Please design the stand that holds a table's guide channel above the base plate. Two stands carry each channel, and we need 1,200 a year.

Take the middle of the channel's underside as datum, x across the channel. The base plate's top lies 73.5 mm below. Both neighbours have holes for M5 screws at x = -47.3 and 47.3, and a 4.03 mm locating hole at x = 38. The screws enter from above and below, and reach about 10 mm into the stand.

Each stand takes up to 170 N downwards. When a loaded table runs into its end stop, the channel also pushes the stand along the travel, square to x, with up to 420 N at the top. It lives inside a dry, closed base.

The end stop sets the size, since 170 N of weight is nothing for two legs. I mill the stand from 12 mm 6061 plate, 112 mm wide. The load enters at the screws, so the metal between them would be idle: an arch 64 mm wide leaves two legs of 24 mm under a 16 mm bridge.

Taken as a cantilever, 420 N x 73.5 mm on two legs of 24 x 12 mm gives 27 MPa, far below the alloy's yield.

Each end has two M5 threads 12 mm deep and one reamed 3.99 mm hole, into which a 4 mm dowel is pressed. The dowel slips into the neighbour's 4.03 mm hole and the screws fix the rest. The 4 mm of metal between dowel hole and arch is enough for the press fit. Top and bottom holes are made in one jig, so that channel and base line up.

The model, in build123d:

```python
"""Channel stand. The brief's x, across the channel, is y here; x runs along the travel."""

import math
from build123d import *

X, Y, Z = Vector(1, 0, 0), Vector(0, 1, 0), Vector(0, 0, 1)
ADD, CUT = Mode.ADD, Mode.SUBTRACT


def both(half, middle=0):
    return middle - half, middle + half


def grid(xs, ys, zs):
    """Every point that the given x, y and z values make."""
    xs, ys, zs = ([v] if isinstance(v, (int, float)) else v for v in (xs, ys, zs))
    return [(x, y, z) for x in xs for y in ys for z in zs]


def frame(origin, z_dir=Z, x_dir=None):
    return Plane(origin, x_dir=x_dir, z_dir=z_dir).location


PITCH = {2: 0.4, 3: 0.5, 4: 0.7, 5: 0.8, 6: 1, 8: 1.25}  # ISO 261 coarse
DOWEL_TIGHT = 3.99
DOWEL_IN = 8
FOOT_H = 20
BASE_T = 9.53
FLOOR = FOOT_H + BASE_T
Y_FLOOR = 103
CHANNEL = 56
CHANNEL_SCREWS = both(47.3)
STAND_ARCH, STAND_DOWEL = 32, 38


def shape(*corners, r=0):
    """A sketch through corners (u, v) or (u, v, radius); r rounds all the others."""
    radii = {c[:2]: c[2] if len(c) > 2 else r for c in corners}
    with BuildSketch(mode=Mode.PRIVATE) as sketch:
        Polygon(*radii, align=None)
        for radius in sorted(set(radii.values()) - {0}):
            spots = [c for c in radii if radii[c] == radius]
            fillet([v for v in sketch.vertices() if any(math.dist((v.X, v.Y), c) < 1e-4 for c in spots)], radius)
    return sketch.sketch


def mirrored(*corners):
    """The corners of one half, followed by their mirror images across the v axis."""
    return [*corners, *[(-c[0], *c[1:]) for c in reversed(corners)]]


def prism(axis, sketch, ends, mode=ADD):
    """Extrudes a sketch between two places on an axis; its u, v are y, z for x, x, z for y and x, y for z."""
    plane, way = {"x": (Plane.YZ, X), "y": (Plane.XZ, Y), "z": (Plane.XY, Z)}[axis]
    extrude(Pos(way * min(ends)) * plane.location * sketch, amount=abs(ends[1] - ends[0]), dir=way, mode=mode)


def boss(points, out, d, height, mode=ADD):
    with Locations(*[frame(p, out) for p in points]):
        Cylinder(d / 2, height, align=(Align.CENTER, Align.CENTER, Align.MIN), mode=mode)


def drill(points, out, d, depth):
    """Holes from points on a face that looks along out."""
    boss(points, -out, d, depth, CUT)


def tap(points, out, m, depth, blind=True):
    drill(points, out, m, depth)
    if blind:
        drill(points, out, round(m - PITCH[m], 1), depth + 2 * PITCH[m])


low = FLOOR - Y_FLOOR
with BuildPart() as stand:
    prism("x", shape(*mirrored((STAND_ARCH, -16, 8), (STAND_ARCH, low), (CHANNEL, low), (CHANNEL, 0))), both(6))
    tap(grid(0, CHANNEL_SCREWS, 0), Z, 5, 12)
    tap(grid(0, CHANNEL_SCREWS, low), -Z, 5, 12)
    for z, out in ((0, Z), (low, -Z)):
        drill([(0, STAND_DOWEL, z)], out, DOWEL_TIGHT, DOWEL_IN + 2)

result = stand.part
```
